- Last pinion of a toy's drive. It sits on the lower end of an upright steel shaft, 2.0 mm in diameter, and turns a level wheel axle. The pinion's seat on the shaft is knurled, which raises it to about 2.06 mm.
- It also keeps the wheel turret from sliding off the shaft.
- Datum: the shaft's lower end, on its axis.
- The turret's hub ends 4.5 mm above the datum and needs about 0.3 mm of end play.
- The axle is 2.0 mm thick, with its centre 2.5 mm below the datum.
- On the axle sits a nylon crown gear with 12 teeth, module 0.7. Its teeth are 1.3 mm high and 0.85 mm wide, and mesh 1.75 to 2.6 mm above the datum. Its disc face is 4.47 mm from the shaft's axis. Ratio 1.2:1.
- Torque 15 mN m running, 73 mN m if the wheels are held.
- 280 rpm, greased; 100,000 a year.

Twelve crown teeth at 1.2:1 give 10 pinion teeth of module 0.7. With the wheels held, a tooth takes 73/3.5 = 21 N, on only 0.85 mm of its length. The tooth runs on above and below the crown, and that extra length helps to carry the load. A profile shift of 0.3 thickens the roots.

Acetal is stiff and runs well on the nylon crown; injection moulding gives teeth and bore together. There is almost 1.9 mm of plastic round the bore, enough for a press fit of 0.06 mm on the plain diameter and about 0.12 mm on the knurl. The knurl is needed: acetal creeps, and a plain fit would ease with time. The ridges bite into the bore, where 73 mN m at a radius of 1 mm makes 73 N, or some 3 MPa of shear over 23 mm².

The blind bore is 4.2 mm deep. Pressed until the shaft meets its floor, the pinion ends 0.3 mm below the turret's hub, so the end play sets itself. The floor is 1 mm thick and clears the axle by 0.5 mm. The tip diameter of 8.5 mm leaves 0.2 mm to the crown's disc.

The model, in build123d:

```python
"""Shaft pinion. Drawn upside down. Pressed home on the shaft's end, it leaves the turret 0.3 of end play."""

import math
from build123d import *

LEAD_IN = 0.3
LAST_MODULE = 0.7
PRESSURE_ANGLE = 20
BACKLASH = 0.05
SHAFT_PINION = (10, LAST_MODULE, 0.3, 0.8)
PRESS_BORE = 1.94
BORE_FLOOR = 1
TURRET_HUB_BOTTOM = 15
SHAFT_Z = 10.5


def tan(angle):
    return math.tan(math.radians(angle))


def polar(radius, angle):
    return radius * math.cos(math.radians(angle)), radius * math.sin(math.radians(angle))


def pitch_radius(gear):
    return gear[0] * gear[1] / 2


def tip_radius(gear):
    return pitch_radius(gear) + gear[1] * (gear[2] + gear[3])


def inward(points, by):
    """The outline, running anticlockwise, with each side moved inward."""
    if sum(a[0] * b[1] - b[0] * a[1] for a, b in zip(points, points[1:] + points[:1])) < 0:
        points = points[::-1]
    moved = []
    for before, here, after in zip(points[-1:] + points[:-1], points, points[1:] + points[:1]):
        a, b = (Vector(here) - Vector(before)).normalized(), (Vector(after) - Vector(here)).normalized()
        reach = by / (1 + a.dot(b))
        moved.append((here[0] - (a.Y + b.Y) * reach, here[1] + (a.X + b.X) * reach))
    return moved


def outline(points, plane=Plane.XY, corner=0, inset=0):
    with BuildSketch(plane) as sketch:
        Polygon(*inward(points, inset), align=None)
        if corner - inset > 0.6:
            fillet(sketch.vertices(), corner - inset)
    return sketch.sketch


def turned(points, axis=Axis.Z, corner=0):
    """A solid of revolution about Z, or about Y, from (radius, height) points."""
    with BuildPart() as solid:
        revolve(outline(points, Plane.XZ if axis == Axis.Z else Plane.XY, corner), axis)
    return solid.part


def spur(gear, turn=0):
    """An involute gear's outline, with a tooth at that angle."""
    teeth, module, shift, _ = gear
    pitch, tip = pitch_radius(gear), tip_radius(gear)
    base, root = polar(pitch, PRESSURE_ANGLE)[0], pitch - module * (1.25 - shift)
    thick = module * (math.pi / 2 + 2 * shift * tan(PRESSURE_ANGLE)) - BACKLASH

    def involute(radius):
        angle = math.acos(min(1, base / radius))
        return math.tan(angle) - angle

    def half_angle(radius):
        return math.degrees(thick / (2 * pitch) + involute(pitch) - involute(radius))

    foot = max(base, root)
    with BuildSketch() as sketch:
        with BuildLine():
            for k in range(teeth):
                middle = turn + 360 * k / teeth
                for side in (-1, 1):
                    ThreePointArc(*[polar(r, middle + side * half_angle(r)) for r in (foot, (foot + tip) / 2, tip)])
                    if root < base:
                        Line(*[polar(r, middle + side * half_angle(r)) for r in (root, foot)])
                Line(polar(tip, middle - half_angle(tip)), polar(tip, middle + half_angle(tip)))
                Line(polar(root, middle + half_angle(root)), polar(root, middle + 360 / teeth - half_angle(root)))
        make_face()
    return sketch.sketch


def bore(diameter, mouth, end, at=(0, 0), taper=0):
    """A hole from its chamfered mouth at Z = mouth to Z = end."""
    radius, throat = diameter / 2, mouth + math.copysign(LEAD_IN, end - mouth)
    return Pos(*at) * turned([(0, mouth), (radius + LEAD_IN, mouth), (radius, throat), (radius - abs(end - throat) * tan(taper), end), (0, end)])


length = TURRET_HUB_BOTTOM - 0.3 - SHAFT_Z
with BuildPart() as pinion:
    extrude(Pos(0, 0, -length) * spur(SHAFT_PINION, 180 / SHAFT_PINION[0]), length + BORE_FLOOR)
    add(bore(PRESS_BORE, -length, 0), mode=Mode.SUBTRACT)

result = pinion.part
```
